A steering encoder has to be held over a gear so that the small pinion on its shaft meshes at the right depth and centre distance; one per truck, 100 a year, with no load but its own weight. Taking the top of a 25.4 mm steel plate as datum, the plate has an 80 mm bore on the encoder's axis and two M5 threads 92 mm apart, and the gear's teeth lie 27 to 52 mm below. The encoder has a 58 mm body, a 36 mm pilot 10 mm long, three M4 threads on a 48 mm circle, and a shaft that ends 30 mm below its mounting face; its pinion is 66 mm across, and fitters want to drop encoder and pinion in from above as one unit.

Standing on the plate, the encoder's shaft would end 30 mm down and reach less than 3 mm into the teeth. So the part is a cup that sinks the encoder's face 14 mm, which brings the shaft's end to 44 mm.

Its outside is an 80 mm spigot, turned 0.04 mm under the bore. That centres the encoder on the gear, and since the pinion measures only 66 mm, the finished unit passes through the same bore. A flange of 104 by 6 mm rests on the plate and takes the two M5 screws.

Inside, a 60 mm bore clears the body. The floor is 6 mm thick, with a 36 mm hole for the pilot and three holes for M4 screws from below. It ends 20 mm down, so the screw heads stay clear of the gear.

Every fit is round and on one axis, so it is turned. Aluminium is light, quick to cut and strong enough; black anodising protects it.

CAD program (build123d, mm):

```python
"""Encoder cup."""

import math
from build123d import *

CLEAR = {3: 3.4, 4: 4.5, 5: 5.5, 6: 6.6, 8: 9, 10: 11, 12: 13.5, 16: 18}  # ISO 273
LEAD = 0.8  # lead-in chamfer of seats and spigots
UP = (0, 0, 1)
DOWN = (0, 0, -1)
REDUCER_PILOT = 80
ENCODER_D = 58
ENCODER_PILOT = 36
ENCODER_PCD = 48
CUP_DEPTH = 14
CUP_T = 6
CUP_PCD = 92


def rod(d, start, end, at=((0, 0),), plane=Plane.XY, mode=Mode.ADD):
    """Cylinders square to a plane, at points of that plane."""
    with Locations(*[plane * Pos(u, v, (start + end) / 2) for u, v in at]):
        Cylinder(d / 2, abs(end - start), mode=mode)


def bore(d, start, end, at=((0, 0),), plane=Plane.XY):
    rod(d, start, end, at, plane, Mode.SUBTRACT)


def turned(profile):
    """Revolves a half section of (radius, z) about Z."""
    with BuildSketch(Plane.XZ) as half:
        Polygon(*profile, align=None)
    revolve(half.sketch, Axis.Z)


def circle(pcd, count, start=0, centre=(0, 0)):
    return [(centre[0] + pcd / 2 * math.cos(a), centre[1] + pcd / 2 * math.sin(a)) for a in (math.radians(start + 360 * k / count) for k in range(count))]


def hole(at, along, d, depth, blind=False, **more):
    """A drilled hole; with tap=M it is drawn at the thread's major diameter, with sink=D it is countersunk."""
    return dict(at=tuple(at), along=tuple(along), d=d, depth=depth, blind=blind, **more)


def drill(holes):
    for h in holes:
        mouth = Plane(h["at"], z_dir=h["along"])
        bore(h.get("ream", h["d"]), -2, h["depth"], plane=mouth)
        if "tap" in h:
            bore(h["tap"], -2, h["tap_depth"], plane=mouth)
        if h["blind"]:
            with Locations(mouth.offset(h["depth"])):
                Cone(h["d"] / 2, 0, 0.3 * h["d"], align=(Align.CENTER, Align.CENTER, Align.MIN), mode=Mode.SUBTRACT)
        if "sink" in h:
            with Locations(mouth):
                Cone(h["sink"] / 2, 0, h["sink"] / 2, align=(Align.CENTER, Align.CENTER, Align.MIN), mode=Mode.SUBTRACT)


CUP_R, CUP_END = REDUCER_PILOT / 2 - 0.02, -CUP_DEPTH - CUP_T  # the plate's bore for this spigot is wider than the pinion, so that the encoder goes in ready built
ENCODER_CUP = [(ENCODER_PILOT / 2, CUP_END), (CUP_R - LEAD, CUP_END), (CUP_R, CUP_END + LEAD), (CUP_R, 0), (52, 0), (52, CUP_T), (ENCODER_D / 2 + 1, CUP_T), (ENCODER_D / 2 + 1, -CUP_DEPTH),
               (ENCODER_PILOT / 2 + LEAD, -CUP_DEPTH), (ENCODER_PILOT / 2, -CUP_DEPTH - LEAD)]
ENCODER_SCREWS = circle(ENCODER_PCD, 3, 90)
CUP_HOLES = [hole((x, y, CUP_T), DOWN, CLEAR[5], CUP_T) for x, y in circle(CUP_PCD, 2)] + [hole((x, y, CUP_END), UP, CLEAR[4], CUP_T) for x, y in ENCODER_SCREWS]
profile = ENCODER_CUP
holes = CUP_HOLES

with BuildPart() as part:
    turned(profile)
    drill(holes)

result = part.part
```
